- Fixes one bracket of a grill's folding front table to the round drum. Two per grill, 40,000 a year; one part should serve left and right.
- Datum: x from the bracket's middle along the drum; angles round the drum's axis from the top toward the front.
- Drum: outside radius 227.5 mm. Three M6 threaded inserts, with heads 0.6 mm proud, at x = ±11, 103° and x = 0, 118.5°.
- A 3 mm upright steel cheek is welded on the plate's outside, its middle at x = 24 (or -24), from 106.5° to 115.5°. It carries the table.
- On the cheek's side a leg's mounting plate lies on the drum too. Its edge runs from x = 34 at 115° to x = 8 at 129°.
- Worst load: 100 N down, 226 mm in front of the upper inserts.
- Heat from the drum, rain.

The load tips the bracket forward: 100 x 226 = 22.6 N·m. Over the 58 mm of height between the upper and lower screws, that pulls the upper two with about 390 N. The cheek stands off to one side, so the nearer screw takes more, and the plate must spread the load. I use 3 mm DC01, the same as the cheek, which also welds well to it.

- **Curve:** rolled to an inside radius of 228.15 mm, so that it bears on the inserts' heads and not on the drum's paint.
- **Upper part, 58 mm wide:** it runs from 100.3° to 115.5° and gives the cheek its whole foot, with 3.5 mm outside it for the weld.
- **Lower part:** it tapers to 20 mm at 121°, round the single lower screw. At full width it would run into the leg's plate.
- **Symmetry:** the same plate takes its cheek on either side.

Outline and the three 7 mm holes are blanked and pierced flat. Then the plate is rolled, tumbled, welded to its cheek and painted.

The model, in CadQuery:

```python
"""Bracket plate."""

import math
import cadquery as cq

G11 = 3.04
M6_HOLE = 7
RIVET_NUT_HEAD = 0.6
DRUM_R = 227.5
CAP_X = 413
PLATE_R = DRUM_R + RIVET_NUT_HEAD + 0.05  # curved plates bear on the heads of the rivet nuts
BRACKET_W = 58
BRACKET_FROM = 100.3
BRACKET_WAIST = 115.5
BRACKET_TO = 121
BRACKET_SCREWS = ((-11, 103), (11, 103), (0, 118.5))


def around(x, angle, r):
    """A place round the drum's axis, z pointing outward."""
    a = math.radians(angle)
    return cq.Plane(
        origin=(x, -r * math.sin(a), r * math.cos(a)),
        xDir=(1, 0, 0),
        normal=(0, -math.sin(a), math.cos(a)),
    )


def rolled(plan, middle, r, t, holes=(), d=M6_HOLE):
    """A plate rolled to an inside radius r round the drum's axis, with holes (x, angle); plan is its outline as seen at the middle angle."""
    skin = (
        cq.Workplane("YZ", origin=(-CAP_X, 0, 0))
        .circle(r)
        .extrude(2 * CAP_X)
        .faces("%CYLINDER")
        .val()
    )
    prism = cq.Workplane(around(0, middle, 0)).placeSketch(plan).extrude(2 * r)
    patch = skin.intersect(prism.val()).Faces()[0]
    plate = cq.Workplane(obj=patch.thicken(t))
    for x, angle in holes:
        plate = plate.cut(cq.Workplane(around(x, angle, r)).circle(d / 2).extrude(2 * t, both=True))
    return plate


half, middle = BRACKET_W / 2, (BRACKET_FROM + BRACKET_TO) / 2
top, waist, low = (PLATE_R * math.sin(math.radians(middle - a)) for a in (BRACKET_FROM, BRACKET_WAIST, BRACKET_TO))
plan = (
    cq.Sketch()
    .polygon([(-10, low), (10, low), (half, waist), (half, top), (-half, top), (-half, waist), (-10, low)])
    .vertices("<X or >X")
    .fillet(4)
    .reset()
    .vertices("<Y")
    .fillet(8)
    .reset()
)

result = rolled(plan, middle, PLATE_R, G11, BRACKET_SCREWS)
```
